At the centre of a small shot-blasting wheel, this part takes 14 kg a minute of fine steel shot (S170) from an axial spout and pushes it out through the window of a fixed cage. It turns with the wheel at 14,000 rpm. The wheel is balanced to G2.5; with this part, the hub and the motor's rotor, 1.9 kg turn. Datum is the front face of the wheel's disc: six blades stand 21 mm high on it, the disc's bore is 14 mm, and the motor shaft inside ends 2 mm below the face. Two 4 mm dowels, 22 mm apart, stand 2 mm proud, and one central M6 screw into the shaft holds the stack. The cage's bore is 34 mm, and the spout, with a 17 mm bore, ends at 22.5 mm. Peak torque is 3 N m. It wears, and is replaced from the front.

Shot scours this part inside and out, so it is tool steel, turned, slotted and then hardened. Three 6 mm cuts straight across the end make six slots, one for each blade, with no indexing inside a bore. They leave six vanes that widen from about 3 mm at the 18 mm eye to 10 at the rim.

The outside is 31 mm, which gives 1.5 mm all round to the cage. Its height of 21 mm matches the blades and leaves the same gap to the spout. Fine shot passes these gaps without jamming.

The eye is a millimetre wider than the spout, so the stream meets no ledge. Below it a 5 mm base takes the screw's head. A 14 g6 pilot, 1.5 long, stays clear of the shaft and centres the part in the disc. A looser one of 13.8 mm would let it sit 0.1 mm off centre. The part weighs 62 g, so that would be 6.2 g mm of unbalance, about twice what G2.5 allows at this speed: 1900 g x 0.0017 mm = 3.2 g mm. The pilot is therefore finish-turned after hardening, with a CBN tool, true to the rim. In a bore reamed to H7, which is asked of the wheel's designer, it sits at most 0.018 mm off, which is 1.1 g mm. A groove in the face round the pilot, 1 mm wide and 0.5 deep, lets the tool's nose run out past the face, so that no corner is left to hold the part off the disc. A grinding wheel could not enter it. The dowels carry 3 / 0.022 = 136 N each at peak. Their seats are blind, 3.5 deep, so the dowels can't work out into the stream. Half-millimetre fillets in seats and slots keep hardening cracks away.

The part in CadQuery (millimetres):

```python
"""Impeller. Pushes the shot out through the cage's window"""

import cadquery as cq

SIDES = (-1, 1)  # left, right
CLEARANCE = {2.5: 2.9, 3: 3.4, 4: 4.5, 5: 5.5, 6: 6.6, 8: 8.5}
LEAD_IN = 0.5
BLAST_SHAFT_D = 14
DRIVE_PIN_R = 11
BLADES = 6
BLADE_H = 21
IMPELLER_D, IMPELLER_BORE, IMPELLER_BASE, IMPELLER_SLOT, IMPELLER_SEAT, IMPELLER_FILLET, IMPELLER_PILOT = 31, 18, 5, 6, 3.5, 0.5, 1.5
RELIEF_W, RELIEF_DEEP, RELIEF_RADIUS = 1, 0.5, 0.3  # groove round the pilot, room for the turning tool's nose


def plan_view(z=0):
    return cq.Workplane("XY", origin=(0, 0, z))


def drive_pins():
    return [(0, k * DRIVE_PIN_R) for k in SIDES]


def impeller_passage():
    """The eye, and the slots that cross in it"""
    passage = plan_view(IMPELLER_BASE).circle(IMPELLER_BORE / 2).extrude(BLADE_H)
    slot = plan_view(IMPELLER_BASE).rect(IMPELLER_SLOT, IMPELLER_D + 8).extrude(BLADE_H)
    for i in range(BLADES // 2):
        passage = passage.union(slot.rotate((0, 0, 0), (0, 0, 1), i * 360 / BLADES))
    return passage.faces("<Z").edges().fillet(IMPELLER_FILLET)


def dowel_seats():
    """Blind, so that they keep the drive dowels in"""
    return (
        plan_view()
        .pushPoints(drive_pins())
        .circle(4.2 / 2)
        .extrude(IMPELLER_SEAT)
        .faces(">Z")
        .edges()
        .fillet(IMPELLER_FILLET)
    )


pilot, r = (BLAST_SHAFT_D - 0.01) / 2, IMPELLER_D / 2  # the pilot is 14 g6, finish-turned after hardening: it centres the impeller in the disc
impeller = (
    cq.Workplane("XZ")
    .moveTo(0, -IMPELLER_PILOT)
    .lineTo(pilot - LEAD_IN, -IMPELLER_PILOT)
    .lineTo(pilot, LEAD_IN - IMPELLER_PILOT)
    .lineTo(pilot, RELIEF_DEEP - RELIEF_RADIUS)
    .tangentArcPoint((RELIEF_RADIUS, RELIEF_RADIUS))
    .lineTo(pilot + RELIEF_W - RELIEF_RADIUS, RELIEF_DEEP)
    .tangentArcPoint((RELIEF_RADIUS, -RELIEF_RADIUS))
    .lineTo(pilot + RELIEF_W, 0)
    .lineTo(r, 0)
    .lineTo(r, BLADE_H)
    .lineTo(0, BLADE_H)
    .close()
    .revolve(360, (0, 0, 0), (0, 1, 0))
    .cut(impeller_passage())
    .faces("<Z")
    .workplane(origin=(0, 0, 0))
    .hole(CLEARANCE[6])
    .cut(dowel_seats())
)

result = impeller
```
